A small lid on a robot's electronics cover lets the service engineer change the backup battery. The joint under it has to keep out dust and splashes, and it will be opened and closed again many times.

From the centre of the battery opening, the opening is 68 × 32 mm with 5 mm corners. The lid is a flat 3 mm steel plate that reaches 56 mm to each side, 24 mm up and 32 mm down, with 12 mm corners. Two M5 screws, 46 mm to the left and right at mid-height, hold it, and the lid is meant to sit 1.2 mm off the cover. Quantity: 1,500 a year.

With only two screws in a thin lid, the seal has to be soft enough to fill the joint at light pressure and to spring back each time the lid comes off. Closed-cell NBR sponge does both. At 1.5 mm free thickness, the 1.2 mm gap squeezes it by a fifth, which takes about 0.05 MPa, or 175 N over its 3,500 mm². Solid NBR would take 1 MPa or more, so at least 3.5 kN, and would bow the lid between its screws by more than the 0.3 mm of squeeze.

The sponge alone can't hold that gap: at only 1 N m, each screw pulls with about 1 kN and would crush it flat. So the two screw holes are 10 mm, where 5.5 mm would clear the screws alone, and take a steel spacer of 5.3 × 10 × 1.2 mm round each screw. That still leaves 4 mm of sponge outside them and 7 mm toward the window. The lid's designer is asked to add the two spacers to the lid's screws.

The outline stays 1 mm inside the lid, so the rubber is covered all round: 110 × 54 mm with 11 mm corners. The window matches the opening, 68 × 32 mm. That leaves a band of 7 mm above, 15 mm below and 21 mm at the sides, where the two 10 mm screw holes sit. A steel-rule die cuts outline, window and holes at once.

The model, in CadQuery:

```python
"""Battery gasket, lying flat. The centre of the battery opening is at x = 258, y = 440; y points up on the robot, and z = 0 is the lid's side."""

import cadquery as cq

GASKET, GASKET_FREE = 1.2, 1.5

BATTERY_AT = (258, 440)
BATTERY_WINDOW = (68, 32, 5)  # width, height, corner radius
BATTERY_LID = (112, 56, 12)  # width, height, corner radius
BATTERY_SPACER = (5.3, 10, GASKET)  # round each screw, it holds the lid off the cover: bore, outside, height
INSET = 1  # from the lid's outline to the gasket's

width, height, radius = BATTERY_LID
outline = (
    cq.Workplane("XY", origin=(BATTERY_AT[0], BATTERY_AT[1] - 4, 0))
    .rect(width - 2 * INSET, height - 2 * INSET)
    .extrude(GASKET_FREE)
    .edges("|Z")
    .fillet(radius - INSET)
)

width, height, radius = BATTERY_WINDOW
window = (
    cq.Workplane("XY", origin=(*BATTERY_AT, 0))
    .rect(width, height)
    .extrude(GASKET_FREE)
    .edges("|Z")
    .fillet(radius)
)

holes = (
    cq.Workplane("XY", origin=(*BATTERY_AT, 0))
    .pushPoints([(46, 0), (-46, 0)])
    .circle(BATTERY_SPACER[1] / 2)
    .extrude(GASKET_FREE)
)

result = outline.cut(window).cut(holes)
```
